This plate is the floor and reference of a 38 kg benchtop laboratory instrument. Datum: middle of the width, front of the case, underside of the plate.

- Fit a sheet case 357 × 452 mm inside, starting at y = 1.5, with bends of 1.5 mm inside radius.
- Carry two parallel rails, 12 mm wide and 240 long, at x = ±112, centred on y = 225, seated at z = 7.5. Each has ten M3 screws at 25 mm pitch.
- Locate four posts at x = ±132, y = 102 and 353. Their ends have 9.95 mm pilots, 2.5 long, and take M6 screws from below.
- Take M6 feet at x = ±125, y = 70 and 390.
- Take the case's M4 screws from below at (0 and ±150, 14), (±166, 120, 270 and 420) and (0 and ±130, 441), and a bulkhead's at (±60 and ±150, 400).
- Take M4 screws for a belt motor (−38.5, 61 and 93), its idler (−65.5, 355 and 373) and an earth tag (120, 430), and M3 for a sensor (35.5 and 54.5, 299).
- 200 a year, indoors.

The rails need a stiff common floor, and almost everything else is screwed to it, so I use one flat plate of S235, 7.94 mm thick. That gives an M6 thread nearly eight turns without nuts. At 353 × 448 mm it weighs about 9.8 kg, and its edges clear the bends of the case.

The outline and plain holes are laser-cut. A laser-cut plate isn't flat or accurate enough for rails, so their seats are milled 0.44 mm deep, down to z = 7.5. Each seat is 14.1 mm wide. Its inner shoulder can't be trusted to set the rail parallel: it is only 0.44 mm high, the chamfer on the rail's lower edge takes up most of that, and makers of such rails ask for more than 1 mm. So I keep it 0.1 mm clear of the rail, at x = 105.9, where it places the rail roughly and leaves room to set it. Before the screws are tightened, the first rail is set along a straightedge, and the second parallel to it within 0.02 mm by a dial gauge that rides on the first. The four post seats, 10 mm bores 3 mm deep, are milled in the same set-up. The straightedge lies against the inner sides of 10 mm pins in the two seats beside the first rail, 9 mm from the rail's edge, which ties the posts to the rails. Four 6.6 mm holes hold the plate on the mill, clear of all seats.

The model, in CadQuery:

```python
"""Base plate."""

import cadquery as cq

SHEET = 1.52
BASE_T = 7.94
CLEAR = {2: 2.4, 3: 3.4, 4: 4.5, 5: 5.5, 6: 6.6}
LEAD_IN = 0.3  # chamfer at the mouth of a seat
SIDES = (-1, 1)
HALF = 180
DEPTH = 455
FOOT_H = 20
INSET = 14  # from the wall to the bottom screws
FRONT_SCREWS = [(x, INSET) for x in (-150, 0, 150)]
SIDE_SCREW_Y = (120, 270, 420)
REAR_SCREWS = [(x, DEPTH - INSET) for x in (-130, 0, 130)]
FEET = [(s * 125, y) for s in SIDES for y in (70, 390)]
TOOLING_HOLES = [(s * 145, y) for s in SIDES for y in (50, 378)]  # they hold the base plate on the mill
TRAVEL = (-145, 2)
RAIL_X, RAIL_Y, RAIL_L, RAIL_PITCH, RAIL_HOLES, RAIL_Z = 112, 225, 240, 25, 10, 27.5  # 12 mm profile rail
RAIL_SCREWS = [(s * RAIL_X, RAIL_Y + (k - (RAIL_HOLES - 1) / 2) * RAIL_PITCH) for s in SIDES for k in range(RAIL_HOLES)]
BELT_X = -40
BELT_TEETH = 305
PULLEY_TEETH = 20
MOTOR_Y = 77
BELT_C = BELT_TEETH - PULLEY_TEETH
IDLER_Y = MOTOR_Y + BELT_C
MOTOR_FACE_X, IDLER_FACE_X = BELT_X - 18.5, BELT_X - 5.5
BRACKET_SCREW = 20
MOTOR_FEET = [(MOTOR_FACE_X + BRACKET_SCREW, MOTOR_Y + s * 16) for s in SIDES]
IDLER_FEET = [(IDLER_FACE_X - BRACKET_SCREW, IDLER_Y + 2 + s * 9) for s in SIDES]
HOME_FORK = (45, 299)
FORK_PITCH = 19
GANTRY_Y = (258, 340)
BUMPER_D = 22
PILOT_SEAT = (10, 3)
POSTS = [(s * 132, y) for s in SIDES for y in (GANTRY_Y[0] + TRAVEL[0] - BUMPER_D / 2, GANTRY_Y[1] + TRAVEL[1] + BUMPER_D / 2)]
WALL_Y = 385
WALL_SCREWS = [(x, WALL_Y + 15) for x in (-150, -60, 60, 150)]
BASE_EARTH = (120, 430)


def fork_holes(x, y):
    return [(x + s * FORK_PITCH / 2, y) for s in SIDES]


BOTTOM_SCREWS = FRONT_SCREWS + [(s * (HALF - INSET), y) for s in SIDES for y in SIDE_SCREW_Y] + REAR_SCREWS

edge = 2 * SHEET + 0.5

# rail seats; the low inner shoulder stands 0.1 clear and only places each rail roughly, which is then set by gauge
rail_seats = (
    cq.Workplane("XY", origin=(0, 0, RAIL_Z - FOOT_H))
    .pushPoints([(s * (RAIL_X + (8 - 6.1) / 2), RAIL_Y) for s in SIDES])
    .rect(8 + 6.1, RAIL_L + 2 * 7)
    .extrude(1)
    .edges("|Z")
    .fillet(6)
)

result = (
    cq.Workplane("XY", origin=(0, 0, BASE_T))
    .moveTo(0, DEPTH / 2)
    .rect(2 * (HALF - edge), DEPTH - 2 * edge)
    .extrude(-BASE_T)
    .edges("|Z")
    .fillet(4)
    .pushPoints(POSTS)
    .cboreHole(CLEAR[6], *PILOT_SEAT)
    .edges(">Z")
    .filter(lambda e: e.geomType() == "CIRCLE" and abs(e.radius() - PILOT_SEAT[0] / 2) < 1e-4)
    .chamfer(LEAD_IN)
    .pushPoints(TOOLING_HOLES)
    .hole(CLEAR[6])
    .pushPoints(WALL_SCREWS)
    .hole(CLEAR[4])
    .pushPoints(FEET)
    .hole(6)
    .pushPoints(BOTTOM_SCREWS + MOTOR_FEET + IDLER_FEET + [BASE_EARTH])
    .hole(4)
    .pushPoints(RAIL_SCREWS + fork_holes(*HOME_FORK))
    .hole(3)
    .cut(rail_seats)
)
```
